Background: this is the first reduction after the rotor of a small pump motor, and it runs whenever the pump does. Heights are from the plate under the gear train.

1. Turns on a fixed 2.0 mm hardened pin at 163 to 195 rpm.
2. Driven by a 13-tooth pinion, module 0.4, 20°, shift +0.35, at 10.6 mm centres, face 1.1 to 3.7.
3. Drives a 37-tooth wheel, module 0.4, shift -0.35, at 10.6 mm centres, face 8.0 to 9.4. Tooth force 2.5 N.
4. Stands on a pawl's boss of 2.6 mm radius, 1.2 high. The pawl's arm below is 1.0 high and must swing freely.
5. The cover's underside is at 10.0; end float 0.3.
6. Greased once, quiet; 300,000 a year.

Centres of 10.6 mm at module 0.4 mean 53 teeth per pair. The wheel therefore has 40 teeth and the pinion 16, shifted to match their partners.

The highest load is on the pinion: 2.5 N / (1.4 × 0.4) = 4.5 MPa, and roughly five times that at the tooth root, about 22 MPa. Acetal carries this, runs quietly and slides well on a steel pin, so both rims and the hub are one moulding.

The wheel lies from 1.7 to 3.3. That clears the pawl's arm by 0.7 mm and stays within the driving pinion's face through the float. The new pinion runs from 3.3 to 9.5 and covers the next wheel.

The foot has the same 2.6 mm radius as the boss it stands on. The hub ends at 9.7, which sets the float, and the bore has 0.1 mm play. The gate is sunk in a 0.4 mm notch, so its pip cannot rub on the cover.

CAD program (build123d, mm):

```python
"""First gear."""

from math import acos, cos, degrees, pi, radians, sin, tan
from build123d import *

def polar(r, angle):
    return Vector(r * cos(radians(angle)), r * sin(radians(angle)))


SHEET = 1.0
PLATE_Z = 12.0
DECK_Z = PLATE_Z + SHEET
DRAFT = 0.6
COVER_Z = 23.0
MESHES = [(0.4, 13, 40), (0.4, 16, 37), (0.5, 11, 29), (0.6, 11, 31), (0.6, 13, 30)]  # module, pinion, wheel
PRESSURE_ANGLE, SHIFT, BACKLASH = radians(20), 0.35, 0.2  # shift and backlash in modules
PINION_Z = [(1.1, 3.7), (3.3, 9.5), (4.8, 8.0), (1.5, 5.2), (4.8, 9.5)]  # above the pole plate
WHEEL_Z = [(1.7, 3.3), (8.0, 9.4), (5.2, 7.6), (1.6, 4.8), (5.7, 9.2)]
END_FLOAT = 0.3
GEAR_PLAY = 0.1
STOUT_HUB_R = 2.6
HUB_TOP = COVER_Z - DECK_Z - END_FLOAT
GATE_W, GATE_SINK = 1.4, 0.4  # a notch in each moulded hub keeps the gate's pip under the thrust face
PIN_D = 2.0
PAWL_BOSS_H = 1.2
DOWN = (Align.CENTER, Align.CENTER, Align.MAX)


def gear_outline(module, teeth, shift):
    """Involute teeth with round roots, the first tooth on +x."""
    pitch = module * teeth / 2
    base, tip, root = pitch * cos(PRESSURE_ANGLE), pitch + module * (1 + shift), pitch - module * (1.25 - shift)

    def half_angle(r):
        roll = acos(min(1, base / r))
        at_pitch = (pi / 2 + 2 * shift * tan(PRESSURE_ANGLE) - BACKLASH / 2) / teeth
        return degrees(at_pitch + tan(PRESSURE_ANGLE) - PRESSURE_ANGLE - tan(roll) + roll)

    foot = root + 0.25 * module
    radii = [foot + (tip - foot) * k / 4 for k in range(5)]
    step = 360 / teeth
    with BuildSketch() as outline:
        with BuildLine():
            for k in range(teeth):
                rising = Spline(*[polar(r, k * step - half_angle(r)) for r in radii])
                falling = Spline(*[polar(r, k * step + half_angle(r)) for r in radii[::-1]])
                Line(rising @ 1, falling @ 0)
                ThreePointArc(falling @ 1, polar(root, (k + 0.5) * step), polar(foot, (k + 1) * step - half_angle(foot)))
        make_face()
    return outline.sketch


def pinion_outline(mesh):
    return gear_outline(MESHES[mesh][0], MESHES[mesh][1], SHIFT)


def wheel_outline(mesh):
    return gear_outline(MESHES[mesh][0], MESHES[mesh][2], -SHIFT)


stage = 1
foot = PAWL_BOSS_H
hub_r = STOUT_HUB_R
moulded = True

rims = [(wheel_outline(stage - 1), *WHEEL_Z[stage - 1]), (pinion_outline(stage), *PINION_Z[stage])]
bottom, top = min(rim[1] for rim in rims), max(rim[2] for rim in rims)
with BuildPart() as gear:
    for outline, low, high in rims:
        with BuildSketch(Plane.XY.offset(low)):
            add(outline)
        extrude(amount=high - low)
    for start, end in ((bottom, foot), (top, HUB_TOP)):
        with BuildSketch(Plane.XY.offset(start)):
            Circle(hub_r)
        extrude(amount=end - start, taper=DRAFT if moulded else 0)
    if moulded:
        with Locations((hub_r / 2, 0, HUB_TOP)):
            Box(hub_r, GATE_W, GATE_SINK, align=DOWN, mode=Mode.SUBTRACT)
    Hole((PIN_D + GEAR_PLAY) / 2)

result = gear.part
```
